A parcel container slides forward out of its rails under a drone, and a small bolt, turned by a servo whose shaft lies fore and aft, has to block it. Heights count from the shaft's axis: the container's flange lies at 13.8 to 15 mm and the fixed plate above it at 20 to 22 mm, both with slots 4 mm wide fore and aft, which reach 6 mm from the axis on the switch's side and 19 mm on the other, and the shaft (25 teeth, 5.9 mm, M3 thread in its end) ends 2.6 mm behind the slots' middle. With the nose straight down the container pulls forward with 60 N; a swing of 80° must clear the flange, and a proximity switch 5 mm to one side, 8 mm up, must see the bolt when it is shut. The yearly need is 100.

The bolt has to pass the flange and reach the plate above, so that the plate backs it up under a hard pull. I make it 21.5 mm long from the shaft's axis, which puts its tip 1.5 mm into the plate. It is 3 mm thick, with 0.5 mm of play on each side in the slots, and 9 mm wide, so its flank stands 0.5 mm from the switch. Because of the play in the slots the shaft takes the pull first: 60 N at the flange bends the bolt at its hub with about 37 MPa, which is easy for milled 6061.

At the shaft the blade grows into a 12 mm hub, 7.5 mm long, with the serration broached in from behind. An M3 screw from the front holds it. Turned by 80°, its highest corner is about 8 mm above the axis, well under the flange.

CAD program (FreeCAD, mm):

```python
"""Latch. z runs from the bolt's front face toward the servo."""

import math
import FreeCAD as App
import Part
from FreeCAD import Vector

CLEAR = {2.5: 2.9, 3: 3.4, 4: 4.5}  # clearance holes
BOX_TAIL = 120
LATCH_AT = (0, 110.5, 366)
LATCH_L = 21.5
LATCH_W = 9
LATCH_T = 3
LATCH_HUB = (12, 7.5)
LATCH_CORNER = 2
LATCH_FILLET = 3.5
BRACKET_WALL = 7.5
SERVO_EAR_T = 2.5
SERVO_UP = 10
SERVO_BOSS_H = 1.6
SPLINE_D = 5.9
SPLINE_H = 3.8
SPLINE_TEETH, SPLINE_ROOT_D, SPLINE_PLAY = 25, 5.4, 0.05
SERVO_Y = BOX_TAIL + BRACKET_WALL + SERVO_EAR_T  # the ears' underside
SPLINE_Y = SERVO_Y - SERVO_UP - SERVO_BOSS_H - SPLINE_H


def turned(point, angle):
    """A point of the plane, turned about the origin."""
    c, s = math.cos(math.radians(angle)), math.sin(math.radians(angle))
    return (point[0] * c - point[1] * s, point[0] * s + point[1] * c)


def outline(points, z=0):
    corners = [Vector(x, y, z) for x, y in points]
    return Part.Face(Part.makePolygon(corners + corners[:1]))


def latch_outline():
    r, w, f, c = LATCH_HUB[0] / 2, LATCH_W / 2, LATCH_FILLET, LATCH_CORNER

    # the fillet between hub and arm touches the circle and the arm's side
    fx = w + f
    fy = math.sqrt((r + f) ** 2 - fx ** 2)
    dx, dy = turned((-f, 0), math.degrees(math.atan2(fy, fx)) / 2)
    k = c * (1 - math.sqrt(0.5))

    right = [
        Vector(fx * r / (r + f), fy * r / (r + f), 0),
        Vector(fx + dx, fy + dy, 0),
        Vector(w, fy, 0),
        Vector(w, LATCH_L - c, 0),
        Vector(w - k, LATCH_L - k, 0),
        Vector(w - c, LATCH_L, 0),
    ]
    left = [Vector(-p.x, p.y, 0) for p in right]

    curves = [
        Part.Arc(right[0], right[1], right[2]),
        Part.LineSegment(right[2], right[3]),
        Part.Arc(right[3], right[4], right[5]),
        Part.LineSegment(right[5], left[5]),
        Part.Arc(left[5], left[4], left[3]),
        Part.LineSegment(left[3], left[2]),
        Part.Arc(left[2], left[1], left[0]),
        Part.Arc(left[0], Vector(0, -r, 0), right[0]),
    ]
    return Part.Face(Part.Wire([curve.toShape() for curve in curves]))


SPLINE_FLOOR = SPLINE_Y - LATCH_AT[1]


def spline_points(play=0):
    """The serration of a standard servo's shaft; a tooth points along y."""
    return [turned((0, ((SPLINE_ROOT_D if k % 2 else SPLINE_D) + play) / 2), 180 / SPLINE_TEETH * k) for k in range(2 * SPLINE_TEETH)]


latch = latch_outline().extrude(Vector(0, 0, LATCH_T))
latch = latch.fuse(Part.makeCylinder(LATCH_HUB[0] / 2, LATCH_HUB[1]))
latch = latch.cut(outline(spline_points(SPLINE_PLAY), SPLINE_FLOOR).extrude(Vector(0, 0, LATCH_HUB[1])))
latch = latch.cut(Part.makeCylinder(CLEAR[3] / 2, LATCH_HUB[1] + 2, Vector(0, 0, -1)))

result = latch
Part.show(result)
```
